A laboratory shaker moves its load on a crank of 1 mm throw at up to 1,400 rpm, and this weight on the crankshaft must cancel most of the pull of a moving mass between 0.61 kg with an empty plate and 0.83 kg with a full one. It sits on a round cheek of 13.97 mm diameter, concentric with the shaft and reaching from 1.5 to 10 mm above the chassis, which has a flat 5 mm high and 0.7 mm deep on the side of the throw, centred 5.5 mm above the chassis. Bearing flanges limit the height to between 0.6 and 10.9 mm above the chassis, and fixed parts begin 33 mm from the shaft's axis; 1,000 weights are made a year.

I balance the middle of the range, about 0.70 kg on 1 mm, or 700 g mm. At 1,400 rpm each kilogram pulls with 146.6² x 0.001 = 21.5 N, so a full plate leaves 0.13 x 21.5 = 2.8 N.

Only material opposite the throw helps, so the shape is a half disc of 26.5 mm radius with a round hub of 12.5 mm radius. Its moment is 2/3 x (26.5³ - 12.5³) x 8 mm x 0.00785 g/mm³ = 697 g mm. Steel gets this into 8 mm of height, with 0.9 mm left over the lower bearing's flange and 6.5 mm to the nearest fixed part.

The flat profile is laser-cut from S235 plate. A cut edge is no fit, so the 14 mm bore is reamed. An M4 cross hole through the hub's light side takes a set screw. It presses on the cheek's flat, which keeps the weight opposite the throw. Zinc plating protects the steel.

The model, in build123d:

```python
"""Counterweight. Its underside is z = 0, 1.5 mm above the chassis; the crank's throw points to +X."""

from build123d import *

CHEEK_D = 13.97
WEIGHT_R = 26.5
WEIGHT_HUB_R = 12.5
WEIGHT_T = 8

with BuildPart() as p:
    with BuildSketch() as s:
        Circle(WEIGHT_R)
        split(bisect_by=Plane.YZ, keep=Keep.BOTTOM)
        Circle(WEIGHT_HUB_R)
        fillet(s.vertices().filter_by_position(Axis.X, -1, 1), 2)
    extrude(amount=WEIGHT_T)
    Hole(round(CHEEK_D) / 2)
    with Locations(Plane((WEIGHT_HUB_R, 0, WEIGHT_T / 2), z_dir=(1, 0, 0))):
        Hole(2, WEIGHT_HUB_R)

result = p.part
```
